Close the rear of a plastic screen housing on an indoor trolley. Service staff open it to reach the plugs inside.

- The housing's rear edge is flat, 206 x 120 mm outside with 10 mm corner radii. Its centre is the datum.
- A steel bracket, 152 mm wide, lies flush with that edge. It has M3 threads at x ±60, y ±35 mm, and a hand hole 100 mm wide and 62 mm high about the datum.
- Goods stand in front of this face, so nothing may stick out more than 5 mm.
- It should match the white housing in colour and feel.
- No load beyond handling.
- Quantity: 300 a year.

Nothing here needs depth, so a flat plate is enough and needs no mould. I rout it from 2 mm ABS sheet, the same plastic as the housing, to 206 x 120 mm with 10 mm corners, so the edges run flush. A laser would melt and discolour the white edge, and the fumes of ABS are toxic.

The bracket backs the plate around its hand hole, and 27 mm at each end spans from bracket to housing edge. The widest free span is the hole, 100 x 62 mm. Taken as simply supported there, with 2300 MPa for ABS, the plate bends 0.17 x 20 x 62² / (2300 x 2³) = 0.7 mm under a 20 N push in the middle, so 2 mm is stiff enough for handling. Four 3.4 mm holes at ±60 and ±35 mm take M3 screws. A button head adds 1.65 mm, for 3.65 mm in all. The screws go in dry, because thread locker cracks ABS.

The part in CadQuery (millimetres):

```python
"""Screen back."""

import cadquery as cq

SIDES = (-1, 1)  # left, right
CLEAR = {3: 3.4, 4: 4.5, 5: 5.5, 6: 6.6}  # ISO 273, medium


def both(*points):
    """Each point on the left and on the right."""
    return [(side * x, *rest) for x, *rest in points for side in SIDES]


HEAD_W = 206
HEAD_H = 120
HEAD_R = 10
BACK_SCREWS, BACK_T = both((60, 25), (60, 95)), 2

back = (
    cq.Workplane("XY")
    .rect(HEAD_W, HEAD_H)
    .extrude(BACK_T)
    .edges("|Z")
    .fillet(HEAD_R)
    .faces(">Z")
    .workplane(origin=(0, -HEAD_H / 2, 0))
    .pushPoints(BACK_SCREWS)
    .hole(CLEAR[3])
)

result = back
```
